This link joins a robot's shoulder to its elbow, 1,280 mm above; 1,500 a year. Take the shoulder axis and the end of the shoulder reducer as datum. That reducer's output is 320 mm across, with 21 M16 threads on a 272 mm circle, and gives up to 17,000 N m. The elbow reducer ends 55 mm further outboard, is 256 mm across, has 21 M16 threads on a 220 mm circle and nine on 164, and gives 12,000 N m. The link's hubs close both reducers and must hold their oil. A balancing rod pulls with 25 to 45 kN at a point 186 mm behind and 39 mm below the shoulder axis, 84 mm outboard; its eye is 48 mm wide and 104 across. The eye's pin is pressed into the link, and is 50 mm thick outboard of the eye and 40 inboard. Dampers on the frame stop the link 240 mm from the shoulder axis, and a striker on the next link must be stopped 189 mm from the elbow axis. A 30 mm cable runs from joint to joint, protected from weld spatter.

Twisting and bending together call for a closed box, and the cable needs a hollow one. Ductile iron, sand-cast over two cores, gives both in one piece.

The walls are 11 mm. At each end an open recess, 306 and 274 mm across, lets a key reach the screws, which clamp a floor 25 mm thick. At the shoulder friction holds 21 x 118 kN x 0.15 x 0.136 m = 51 kN m, three times the peak. A register 4 mm deep centres each reducer. Three M8 holes for the machining fixture go through each floor; sealed set screws must shut all six, or the reducers' oil runs out.

The elbow recess's wall runs on through the box as a bulkhead, which leads the hub's twist into the sides. A window of 132 x 76 mm lets the cable through it. The box shields the cable only between the recesses: in these it lies open outboard, over some 150 mm at the shoulder and 140 at the elbow. There it wears a wrap-around sleeve of silicone-coated glass fibre against the spatter, tied on, from 50 mm inside the box to past the joint's axis. With 3 mm of sleeve all round, the cable is 36 mm thick and still passes the window. The model below is the casting alone, without the sleeves and the set screws. The rod's eye sits in a fork with a 56 mm gap, 4 mm clear on either side, and the fork's two bores are machined in line. Stop pads and a damper rib are cast on, so the stops need no added brackets.

The part in build123d (millimetres):

```python
"""Lower arm.

The origin lies on the shoulder axis, 110 mm inboard of the shoulder reducer's end; x points forward, z up to the elbow, and outboard is -y.
"""

import math
from collections import namedtuple
from functools import cache
from build123d import *

Holes = namedtuple("Holes", "out spots level d depth thread sink_d sink reamed", defaults=(0, 0, 0, False))
Seat = namedtuple("Seat", "out at floor d depth")
Facing = namedtuple("Facing", "out level box")
LeadIn = namedtuple("LeadIn", "out at level d")
Slot = namedtuple("Slot", "out ends level width depth")
Rim = namedtuple("Rim", "out level circles grow", defaults=(0,))  # a face's outer edge, broken for the hand and the paint
Bolts = namedtuple("Bolts", "out spots seat face size length")
Slanted = namedtuple("Slanted", "place holes")
Bearing = namedtuple("Bearing", "bore d width")
Reducer = namedtuple("Reducer", "flange_d flange spigot_d spigot output_d output back bore")


def polar(r, angle, about=(0, 0)):
    return about[0] + r * math.cos(math.radians(angle)), about[1] + r * math.sin(math.radians(angle))


def ring(d, count, first=0, about=(0, 0), skip=()):
    return [polar(d / 2, first + k * 360 / count, about) for k in range(count) if k not in skip]


def rectangle(u0, v0, u1, v1, r=0):
    return [(u0, v0, r), (u1, v0, r), (u1, v1, r), (u0, v1, r)]


def steps(start, *lands):
    """The (r, z) line of a stepped shaft or bore: each land is (diameter, where it ends)."""
    line = []
    for d, end in lands:
        line += [(d / 2, start), (d / 2, end)]
        start = end
    return line


SHOULDER = (320, 780)
LOWER_ARM_LENGTH = 1280
RANGE = {1: (-170, 170), 2: (-65, 85), 3: (-180, 70), 4: (-300, 300), 5: (-130, 130), 6: (-360, 360)}
STOCK = 3
DRAFT = math.tan(math.radians(1.3))
LIGHT_PRESS = 0.02
PRESS = 0.04
EDGE_BREAK = 0.5
REAMER_STOP = 0.5
PLUG_THREAD = 13.16  # G 1/4
PITCH = {3: 0.5, 4: 0.7, 5: 0.8, 6: 1, 8: 1.25, 10: 1.5, 12: 1.75, PLUG_THREAD: 1.337, 14: 1.5, 16: 2, 24: 3, 30: 2, 85: 2}
TAP_DRILL = {3: 2.5, 4: 3.3, 5: 4.2, 6: 5, 8: 6.8, 10: 8.5, 12: 10.2, PLUG_THREAD: 11.8, 14: 12.5, 16: 14, 30: 28}
CLEARANCE = {3: 3.4, 4: 4.5, 5: 5.5, 6: 6.6, 8: 9, 10: 11, 12: 13.5, 16: 17.5, 24: 30}
SPOT_FACE = {4: 8, 6: 12, 8: 17, 10: 18, 12: 20, 16: 26, 24: 48}
ZERO_SEAT = 6, 8  # each axis has a pair, one on either link: it stands at zero when a gauge's two pins enter both
REDUCER_2 = Reducer(395, 40, 350, 60, 320, 65, 100, 0)
REDUCER_3 = Reducer(325, 35, 280, 35, 256, 60, 76, 0)
REGISTER = 4  # depth of the recess that centres a reducer's output
EAR_BEARING = Bearing(40, 80, 23)
EAR_SEAL = Bearing(50, 68, 8)
CHEEK_FACE = -45
STOP_PAD_RADIUS, STOP_PAD_R, STOP_PAD_ANGLES = 240, 20, (90, 53)  # on the lower arm
DAMPER_D = 50
DAMPER_Y = -108
PIVOT, BALANCER_Y = (-349, 638), -194
CRANK = 190
CRANK_ANGLE = math.degrees(math.atan2(PIVOT[1] - SHOULDER[1], PIVOT[0] - SHOULDER[0]))
EAR_AT = polar(CRANK, CRANK_ANGLE)
EAR_R = 52
FORK_NEAR, FORK_FAR, FORK_R, FORK_GAP = -284, -140, 45, 28
EAR_SPACER = steps(0, (EAR_SEAL.bore, 13)), steps(0, (EAR_BEARING.bore + 0.2, 13))
ELBOW = (0, LOWER_ARM_LENGTH)
ARM_WALL, ARM_PARTING, ARM_EAVES, ARM_CREST, ARM_BEVEL, CREST_SHIFT = 11, -208, -290, -358, 95, 26
ARM = [(0, 0, 168), (-120, 215, 375), (*ELBOW, 155), (-540, 400, -450)]
SHOULDER_FACE = CHEEK_FACE - REDUCER_2.output
HUB_FACE = -105
ELBOW_FACE = HUB_FACE - REDUCER_3.output
ARM_SIDE = [(-238, -200, 0), (-140, -200, 0), (-148, 300, 300), (-182, 720, 300), (-182, 1460, 0), (-220, 1460, 0), (-390, 950, 0), (-390, 420, 0)]
SHOULDER_HUB_R, SHOULDER_RECESS, ELBOW_RECESS, HUB_FLOOR = 172, 153, 137, 25
ELBOW_BULKHEAD = [(0, -400, 0), (ELBOW_RECESS + ARM_WALL, -400, 0), (ELBOW_RECESS + ARM_WALL, -196, 10), (190, -192, 0), (190, -150, 0), (0, -150, 0)]
BULKHEAD_WINDOW = rectangle(-54, -298, 78, -222, 34)
ARM_BOSSES = [[(37, 253)], [(125, 231)], [(42, 558), (69, 558)], [(119, 757)], [(6, 1024)], [(38, 1028), (66, 1029)], [(95, 1043)], [(-4, 186)]]
STRAPS, STRAP_PITCH = [((88, 266), -14), ((48, 1061), 12)], 92  # middle and slant of each pair of screws that holds a cable clamp in the arm
STRAP_SEAT = -305
ARM_DISH = [(-122, 1092, 4), (-92, 1122, 4), (-128, 1156, 4)]
BUMPER_AT, BUMPER_SEAT = (ARM_PARTING, 700), 218
STRIKER_ANGLES, OVERRUN = (38, 68), 2
STOP_RIB = [(168, -200, 3), (210, -200, 3), (209, -150, 3), (169, -150, 3)]
ELBOW_DAMPER, ELBOW_DAMPER_AT = (40, 30, 20), (189, -165)  # radius and y of its middle
ELBOW_STOPS = STRIKER_ANGLES[0] - RANGE[3][1] - OVERRUN, STRIKER_ANGLES[1] - RANGE[3][0] + OVERRUN - 360
SHOULDER_BOLTS = Bolts("-Y", ring(272, 30, 0, skip=(4, 9, 14, 15, 16, 17, 18, 24, 25)), SHOULDER_FACE - HUB_FLOOR, SHOULDER_FACE, 16, 50)
ELBOW_BOLTS = Bolts("-Y", ring(220, 24, 0, ELBOW, skip=(6, 14, 22)) + [spot for first in (8, 30, 52) for spot in ring(164, 3, first, ELBOW)], ELBOW_FACE - HUB_FLOOR, ELBOW_FACE, 16, 50)
STRAP_BOLTS = Bolts("-Y", [spot for at, slant in STRAPS for spot in ring(STRAP_PITCH, 2, slant, at)], -346, STRAP_SEAT, 6, 50)
DAMPER_BOLTS = Bolts("+Z", ring(22, 2), 5, 0, 6, 16)


def sign(out):
    return int(out[0] + "1")


def point(axis, at, level):
    u, v = at
    return Vector({"X": (level, u, v), "Y": (u, level, v), "Z": (u, v, level)}[axis[-1]])


def way(out):
    return point(out, (0, 0), sign(out))


def on(out, at=(0, 0), level=0):
    """The place on a face, with z along its outward normal and x along u."""
    return Plane(point(out, at, level), point(out, (1, 0), 0), way(out)).location


def rounded(corners):
    """The circles (u, v, r) that round a counter-clockwise polygon's corners; hollow ones have r below zero."""
    circles = []
    for before, (u, v, r), after in zip(corners[-1:] + corners, corners, corners[1:] + corners):
        a, b = Vector(before[0] - u, before[1] - v).normalized(), Vector(after[0] - u, after[1] - v).normalized()
        centre = Vector(u, v) + ((a + b) * (r / abs(a.cross(b).Z)) if r else Vector())
        circles.append((centre.X, centre.Y, math.copysign(r, b.cross(a).Z)))
    return circles


def belt(circles, axis="Z", level=0, grow=0):
    """Lines and arcs laid like a belt, counter-clockwise, round the circles."""
    circles = [(u, v, r + grow) for u, v, r in circles]
    if len(circles) == 1:
        return [Edge.make_circle(circles[0][2], Plane(on("+" + axis, circles[0][:2], level)))]
    pairs = list(zip(circles, circles[1:] + circles))
    normals = [math.degrees(math.atan2(b[1] - a[1], b[0] - a[0]) - math.acos((a[2] - b[2]) / math.dist(a[:2], b[:2]))) for a, b in pairs]
    rim = lambda circle, angle: point(axis, polar(circle[2], angle, circle), level)
    edges = []
    for (a, b), arrives, leaves in zip(pairs, normals[-1:] + normals, normals):
        if a[2]:
            sweep = (leaves - arrives) % math.copysign(360, a[2])
            edges.append(Edge.make_three_point_arc(rim(a, arrives), rim(a, arrives + sweep / 2), rim(a, leaves)))
        edges.append(Edge.make_line(rim(a, leaves), rim(b, leaves)))
    return edges


def outline(circles, axis="Z", level=0, grow=0):
    return Wire(belt(circles, axis, level, grow))


def wall_between(low, high):
    """A plane between parallel lines, a cone between like arcs on one axis, else a ruled face."""
    parallel = all((low % t - high % t).length < 1e-7 for t in (0, 1))
    if parallel and low.geom_type == GeomType.LINE:
        return Face(Wire.make_polygon([low @ 0, low @ 1, high @ 1, high @ 0]))
    if parallel and (high.arc_center - low.arc_center).cross(low.normal()).length < 1e-6:
        about = Axis(low.arc_center, (low @ 0 - low.arc_center).cross(low % 0))
        return Face.revolve(Edge.make_line(low @ 0, high @ 0), min(math.degrees(low.length / low.radius), 360), about)
    return Face.make_surface_from_curves(low, high)


def edges_at(shape, axis, level):
    return [e for e in shape.edges() if all(abs((e @ t).dot(way("+" + axis)) - level) < 1e-3 for t in (0, 0.4, 1))]


def lofted(axis, rows):
    """A ruled body through rows (level, circles, grow, radius of the edge there)."""
    belts = [belt(circles, axis, level, grow) for level, circles, grow, _ in rows]
    walls = [wall_between(*pair) for low, high in zip(belts, belts[1:]) for pair in zip(low, high)]
    body = Solid(Shell([Face(Wire(belts[0])), *walls, Face(Wire(belts[-1]))]))
    for level, _, _, radius in rows:
        if radius:
            body = body.fillet(radius, edges_at(body, axis, level))
    return body


def drafted(circles, axis, start, end, parting=None, edge=(0, 0)):
    """A pad that is widest at the parting, or else at its start."""
    parting = start if parting is None else parting
    levels = [(start, edge[0]), *([(parting, 0)] if min(start, end) < parting < max(start, end) else []), (end, edge[1])]
    return lofted(axis, [(level, circles, -DRAFT * abs(level - parting), radius) for level, radius in levels])


def prism(circles, axis, start, end, grow=0):
    return Solid.extrude(Face(outline(circles, axis, start, grow)), point(axis, (0, 0), end - start))


def rod(d, start, end, axis="Z", at=(0, 0)):
    return Solid.make_cylinder(d / 2, abs(end - start), Plane(on("+" + axis[-1], at, min(start, end))))


def revolved(corners, axis="Z", at=(0, 0)):
    """A body of revolution from its half section (r, level, corner radius)."""
    section = Face(outline(rounded([(*c, 0)[:3] for c in corners]), "Y"))
    return Solid.revolve(section, 360, Axis.Z).transform_shape(Plane(on("+" + axis, at)).reverse_transform)


def swept(corners, at, start, end):
    """A part of a ring about y, from its section (r, y, corner radius) and two angles from +x towards +z."""
    return Pos(at[0], 0, at[1]) * Rot(0, -end, 0) * Solid.revolve(Face(outline(rounded(corners))), end - start, Axis.Y)


def cut(*bodies):
    add(list(bodies), mode=Mode.SUBTRACT)


def clear(bolts, sink=0):
    return Holes(bolts.out, bolts.spots, bolts.seat, CLEARANCE[bolts.size], abs(bolts.seat - bolts.face) + 1, 0, SPOT_FACE[bolts.size] if sink else 0, sink)


def tapped(bolts, through=0):
    pitch = PITCH[bolts.size]
    thread = math.ceil((through or bolts.length - abs(bolts.seat - bolts.face)) + 2 * pitch)
    return Holes(bolts.out, bolts.spots, bolts.face, bolts.size, math.ceil(thread + (0 if through else 2 * pitch)), thread)


def zero_seat(out, at, level):
    return Holes(out, [at], level, *ZERO_SEAT, reamed=True)


def drill_d(holes):
    return TAP_DRILL[holes.d] if holes.thread else round(holes.d) - (0.5 if holes.d > 13 else 0.2) if holes.reamed else holes.d


def hole_section(holes):
    r, sized = drill_d(holes) / 2, holes.depth - REAMER_STOP if holes.reamed else holes.thread
    line = [(0, -holes.depth - (0.6 * r if r <= 12.5 else 0)), (r, -holes.depth)]
    if sized:
        line += [(r, -sized), (holes.d / 2, -sized)][sized == holes.depth:]
    if holes.sink:
        return [*line, (holes.d / 2, 0), (holes.sink_d / 2, 0), (holes.sink_d / 2, holes.sink), (0, holes.sink)]
    return [*line, (holes.d / 2, 1), (0, 1)]


def cutters(feature):
    """What a machined feature takes away."""
    if isinstance(feature, Holes):
        hole = revolved(hole_section(feature))
        return [on(feature.out, at, feature.level) * hole for at in feature.spots]
    if isinstance(feature, Slanted):
        return [feature.place * hole for hole in cutters(feature.holes)]
    if isinstance(feature, Seat):
        return [rod(feature.d, feature.floor, feature.floor + sign(feature.out) * feature.depth, feature.out, feature.at)]
    if isinstance(feature, LeadIn):
        return [on(feature.out, feature.at, feature.level) * revolved([(0, -2), (feature.d / 2 - 1, -2), (feature.d / 2 + 1.5, 0.5), (0, 0.5)])]
    if isinstance(feature, Facing):
        return [prism(rectangle(*feature.box), feature.out[1], feature.level, feature.level + sign(feature.out) * 2 * STOCK)]
    if isinstance(feature, Rim):
        rows = [(feature.level + sign(feature.out) * up, feature.circles, feature.grow - EDGE_BREAK - up, 0) for up in (-2, 1)]
        return [prism(feature.circles, feature.out[1], rows[0][0], rows[1][0], feature.grow + 2) - lofted(feature.out[1], rows)]
    if isinstance(feature, Slot):
        return [prism([(*at, feature.width / 2) for at in feature.ends], feature.out[1], feature.level - sign(feature.out) * feature.depth, feature.level + sign(feature.out))]
    ends = [(0, feature.middle + side * (feature.length - feature.width) / 2, feature.width / 2) for side in (-1, 1)]
    return [prism(ends, "X", key_floor(feature), key_floor(feature) + feature.height)]


def machine(*features):
    cut(*(cutter for feature in features for cutter in cutters(feature)))


def bore(out, at, mouth, d, depth):
    """A seat sunk into a face, with its lead-in."""
    return Seat(out, at, mouth - sign(out) * depth, d, depth + 0.5), LeadIn(out, at, mouth, d)


def key_floor(key):
    return key.shaft_d / 2 - {5: 3, 6: 3.5, 7: 4, 8: 5, 14: 9}[key.height]


def boss_top(spots):
    return ARM_CREST - 6 if spots[0][1] > 200 else ARM_CREST + 18


ARM_TIES = [Holes("+Y", ring(circle, 3, 90, at), face - 6, 8, HUB_FLOOR, HUB_FLOOR) for circle, at, face in ((120, (0, 0), SHOULDER_FACE), (90, ELBOW, ELBOW_FACE))]
ARM_INNER = [*bore("+Y", (0, 0), SHOULDER_FACE + REGISTER, REDUCER_2.output_d, REGISTER), *bore("+Y", ELBOW, ELBOW_FACE + REGISTER, REDUCER_3.output_d, REGISTER)]
ARM_FORK = [Seat("-Y", EAR_AT, FORK_NEAR, 70, 12), *bore("-Y", EAR_AT, FORK_NEAR, EAR_SEAL.bore, BALANCER_Y - FORK_GAP - FORK_NEAR + 1)]
ARM_EYE = [Seat("+Y", EAR_AT, BALANCER_Y + FORK_GAP - 6, EAR_BEARING.bore + LIGHT_PRESS - PRESS, 68), Seat("-Y", EAR_AT, BALANCER_Y + EAR_BEARING.width / 2 + EAR_SPACER[0][1][1] + 0.1, EAR_SEAL.bore, 3)]
BUMPER_HOLE = Holes("+X", [BUMPER_AT], BUMPER_SEAT, 10, 17, 14)
ARM_HOLES = [clear(SHOULDER_BOLTS, 8), clear(ELBOW_BOLTS, 8)]
EAR_LOCK = Holes("-X", [(-240, EAR_AT[1])], EAR_AT[0] - FORK_R, 8, 23, 23)
ELBOW_DAMPERS = [Pos(0, 0, LOWER_ARM_LENGTH) * Rot(0, -angle, 0) * on(out, ELBOW_DAMPER_AT, -sign(out) * ELBOW_DAMPER[2]) for angle, out in zip(ELBOW_STOPS, ("+Z", "-Z"))]
ARM_JIG = [*(Holes("-Y", spots, boss_top(spots), 8, 13, 10) for spots in ARM_BOSSES), BUMPER_HOLE, EAR_LOCK, *(Slanted(place, tapped(DAMPER_BOLTS)) for place in ELBOW_DAMPERS),
           zero_seat("+Z", (0, -100), STOP_PAD_RADIUS + STOP_PAD_R - 1), zero_seat("-X", (ARM_PARTING, LOWER_ARM_LENGTH), -ARM[2][2])]
STRAP_HOLES = clear(STRAP_BOLTS, 20)._replace(sink_d=22)


def arm_shell(wall):
    """The arm's skin, or with a wall its room: upright sides, two long bevels and a flat crest that slopes to both hubs."""
    crest = [(x + CREST_SHIFT, z, r) for x, z, r in ARM]
    lean = lambda y: -wall - DRAFT * abs(y - ARM_PARTING)
    rows = [(-130, ARM, lean(-130), 0), (ARM_PARTING, ARM, -wall, 0), (ARM_EAVES + wall / 2, ARM, lean(ARM_EAVES), 30 - wall), (ARM_CREST + wall, crest, -ARM_BEVEL - wall / 3, 24 - wall)]
    side = [(y + (wall if y < ARM_PARTING else -wall), z, r) for y, z, r in ARM_SIDE]
    return lofted("Y", rows) & prism(rounded(side), "X", -300, 300)


@cache
def arm_body():
    with BuildPart() as body:
        add(arm_shell(0))
        cut(prism(rounded(ARM_DISH), "Y", ARM_CREST, ARM_EAVES + 4) - arm_shell(2.5))
        add(drafted([(0, 0, SHOULDER_HUB_R)], "Y", -228, SHOULDER_FACE + REGISTER, ARM_PARTING, (3, 2)))
        add(drafted([(*ELBOW, 142)], "Y", -190, ELBOW_FACE + REGISTER, edge=(0, 3)))
        add(drafted([(*EAR_AT, FORK_R), (*polar(140, CRANK_ANGLE), 66)], "Y", FORK_NEAR - STOCK, FORK_FAR, ARM_PARTING, (6, 6)))
        add(drafted([(*polar(STOP_PAD_RADIUS, angle), STOP_PAD_R) for angle in STOP_PAD_ANGLES], "Y", -152, DAMPER_Y + DAMPER_D / 2, edge=(0, 4)))
        add(swept(STOP_RIB, ELBOW, *sorted(ELBOW_STOPS)) - [place * rod(100, 0, 40) for place in ELBOW_DAMPERS])
        for spots in ARM_BOSSES:
            add(lofted("Y", [(boss_top(spots) + 32, [(*at, 17) for at in spots], 0, 0), (boss_top(spots), [(*at, 12) for at in spots], 0, 2)]))
        add(revolved([(0, 190, 0), (27, 190, 0), (25, BUMPER_SEAT, 0), (0, BUMPER_SEAT, 0)], "X", BUMPER_AT))
        for at, face, r in (((0, 0), SHOULDER_FACE, 112), (ELBOW, ELBOW_FACE, 66)):
            cut(revolved([(0, face - 6, 0), (r - 6, face - 6, 5), (r + 2, face + 10, 0), (0, face + 10, 0)], "Y", at))
    return body.part


@cache
def arm_cores():
    recess = lambda at, face, r: revolved([(0, -400, 0), (r, -400, 0), (r, face - HUB_FLOOR - 2, 3), (0, face - HUB_FLOOR - 2, 0)], "Y", at)
    with BuildPart() as room:
        add(arm_shell(ARM_WALL) & prism(rectangle(-300, 70, 300, LOWER_ARM_LENGTH - 95), "Y", -400, -100))
        cut(revolved(ELBOW_BULKHEAD, "Y", ELBOW) - prism(rounded(BULKHEAD_WINDOW), "Z", 0, LOWER_ARM_LENGTH))
        add([recess((0, 0), SHOULDER_FACE, SHOULDER_RECESS), recess(ELBOW, ELBOW_FACE, ELBOW_RECESS)])
        cut(revolved([(0, -420, 0), (FORK_R - 2, -420, 0), (FORK_R - 2, -262, 4), (EAR_R + 17, -240, 8), (EAR_R + 17, -120, 0), (0, -120, 0)], "Y", EAR_AT))
        cut(*(drafted([(*at, 16)], "Y", ARM_CREST, STRAP_SEAT) for at in STRAP_BOLTS.spots))
    with BuildPart() as fork_slot:
        sweep_of_rod = [(*polar(r, CRANK_ANGLE + a), 0) for r, a in ((193, 45), (162, 0), (213, -40), (330, -30), (330, 30))]
        add(prism(sweep_of_rod, "Y", BALANCER_Y - FORK_GAP, BALANCER_Y + FORK_GAP))
        add(rod(2 * EAR_R + 8, BALANCER_Y - FORK_GAP, BALANCER_Y + FORK_GAP, "Y", EAR_AT))
        cut(rod(EAR_SEAL.bore - 1, BALANCER_Y + FORK_GAP - 5, BALANCER_Y + FORK_GAP, "Y", EAR_AT))
    return [room.part, fork_slot.part]


with BuildPart() as arm:
    add(arm_body())
    cut(*arm_cores())
    machine(*ARM_TIES, *ARM_INNER, *ARM_EYE, *ARM_FORK, *ARM_HOLES, STRAP_HOLES, *ARM_JIG)

result = arm.part
```
